- Keeps boots away from the cutter deck at one end of a tracked mower; the same part serves front and rear. 600 a year.
- Fixed to the chassis by four lugs, two in line on each side, 590 mm apart between their hole axes. Holes 12.8 mm, plates 8 mm thick.
- Datum: middle of the inner lug. The outer lug's middle is 36 mm further out.
- A boot must be stopped at least 120 mm out from the datum. Nothing may lie beyond 142 mm, or it digs into the foot of a steep bank.
- Push: 300 N at any point, in any direction.
- It must unbolt with a spanner after a knock.

One 12 mm rod, bent twice into a U, needs no welds and passes straight through the lugs. Taken as a simple beam, the bar sees 300 × 590 / 4 = 44 N m, and a 12 mm section turns that into 261 MPa. S235 would stay bent, so the rod is S355.

The legs are 152 mm long to the middle of the bar. They end 18 mm behind the inner lug, so the bar's outer face is 140 mm from the datum. The bends have an 18 mm radius.

Each end is threaded M12 for 72 mm. That holds a nut on both sides of the outer lug; the inner one only guides the end. The front nut goes on before the leg enters its lugs, the other in the 28 mm between them. A push up or down on a corner bends the leg most at the front face of the front nut, in the thread. Taken as a cantilever, the leg sees 300 × 83 = 25 N m there, which is 266 MPa in the 9.85 mm thread root, and S355 yields at 355 MPa. With the nuts at the inner lug, 40 mm of thread would do, but the rod has 0.4 mm of play all round in the outer lug: the lever would be 119 mm, and at 381 MPa the leg could stay bent. The ends are threaded before bending, while the rod is still straight, and masked when it is powder coated red.

The part in build123d (millimetres):

```python
"""Hoop. Keeps feet away from the deck; both ends are threaded M12 for 72 mm, to take the nuts at the outer lugs.

x = 0 is at the ends of the legs, 18 behind the middle of the inner lug; +x runs out to the bar.
"""

import math
from build123d import *

HOOP_D = 12
HOOP_Y = 295
HOOP_R = 18
HOOP_L = 152
AHEAD = (1, 0, 0)


def hoop_points():
    return [Vector(0, -HOOP_Y), Vector(HOOP_L, -HOOP_Y), Vector(HOOP_L, HOOP_Y), Vector(0, HOOP_Y)]


def bent_path(points, radius):
    """Straights between the corners, joined by arcs."""
    edges, start = [], points[0]
    for before, corner, after in zip(points, points[1:], points[2:]):
        way, on = (corner - before).normalized(), (after - corner).normalized()
        back = radius * math.tan(math.radians(way.get_angle(on)) / 2)
        edges += [Edge.make_line(start, corner - way * back), Edge.make_tangent_arc(corner - way * back, way, corner + on * back)]
        start = corner + on * back
    return Wire(edges + [Edge.make_line(start, points[-1])])


with BuildPart() as hoop:
    with BuildSketch(Plane(hoop_points()[0], z_dir=AHEAD)):
        Circle(HOOP_D / 2)
    sweep(path=bent_path(hoop_points(), HOOP_R))

result = hoop.part
```
